This part joins a toilet bowl's two arms to the four rail runners of its lift, in a wet room, two a year; places are given from the lift's centre line and from the lower runners' middle. The runners are centred 105 mm to each side at heights 0 and 200 mm, each with M5 threads 32 mm apart across and 36 mm in height; the 8 mm thick arms butt against the front, centred 151 mm to each side, with M5 threads in their edges at -45, 55, 155 and 255 mm; and behind, a lifting block has M6 threads at 22 and 54 mm to each side at height 255 mm. A 1,000 N sitter acts 405 mm ahead of the runners, and the moving mass should stay low.

All neighbours meet two parallel planes, so a flat plate does the whole job. It is 8 mm 6061-T6, laser-cut, with the screw holes drilled.

The sitter's moment is 1,000 N x 0.405 m = 405 N m, half on each arm. The top arm screws then pull with about 610 N, 30 mm outside and 37 mm above the nearest runner screws, so 48 mm away. On a strip 60 mm wide that is 610 x 48 / (60 x 8² / 6) = 46 MPa, far below the alloy's yield.

The plate is 320 mm wide, which leaves 9 mm outside the arm screws. It is 335 mm high, 20 mm past the lowest screws and 15 mm past the top row. The middle carries little, so a window of 120 x 230 mm takes out 0.6 kg. Its corners have a 20 mm radius to keep stress from gathering there. A 50 mm band stays between the window and the lifting block's screws.

The model, in CadQuery:

```python
"""Carriage plate, lying flat with its back, which meets the runners, on z = 0.

x runs from the lift's centre line; y is the height, with the lower runners' middle at y = 255.
"""

import cadquery as cq

UPRIGHT_X = 105
RAIL_20 = dict(holes=(36, 32))
RUNNER_Z = (255, 455)
NUT_BLOCK_T = 20
NUT_BLOCK_Z = 500
NUT_BLOCK_BOLTS = (-54, -22, 22, 54)
CARRIAGE_T = 8
CARRIAGE_W = 320
CARRIAGE_Z = (190, 525)
CARRIAGE_WINDOW = (120, 230, 230)  # width, height, lower edge
ARM_X = 147
ARM_T = 8
ARM_BOLTS = (210, 310, 410, 510)
SIDES = (-1, 1)
CLEAR = {3: 3.4, 4: 4.5, 5: 5.5, 6: 6.6}


def grid(a, b):
    return [(i * a / 2, j * b / 2) for i in SIDES for j in SIDES]


RUNNER_SCREWS = [(side * UPRIGHT_X + x, z + dz) for side in SIDES for z in RUNNER_Z for dz, x in grid(*RAIL_20["holes"])]
ARM_SCREW_PLACES = [(side * (ARM_X + ARM_T / 2), z) for side in SIDES for z in ARM_BOLTS]
NUT_BLOCK_PLACES = [(x, NUT_BLOCK_Z + NUT_BLOCK_T / 2) for x in NUT_BLOCK_BOLTS]

w, h, low = CARRIAGE_WINDOW
window = (
    cq.Workplane("XY")
    .center(0, low + h / 2)
    .rect(w, h)
    .extrude(CARRIAGE_T)
    .edges("|Z")
    .fillet(20)
)
plate = (
    cq.Workplane("XY")
    .center(0, sum(CARRIAGE_Z) / 2)
    .rect(CARRIAGE_W, CARRIAGE_Z[1] - CARRIAGE_Z[0])
    .extrude(CARRIAGE_T)
    .edges("|Z")
    .fillet(6)
    .cut(window)
    .faces(">Z")
    .workplane(origin=(0, 0, 0))
    .pushPoints(RUNNER_SCREWS + ARM_SCREW_PLACES)
    .hole(CLEAR[5])
    .faces(">Z")
    .workplane(origin=(0, 0, 0))
    .pushPoints(NUT_BLOCK_PLACES)
    .hole(CLEAR[6])
)

result = plate
```
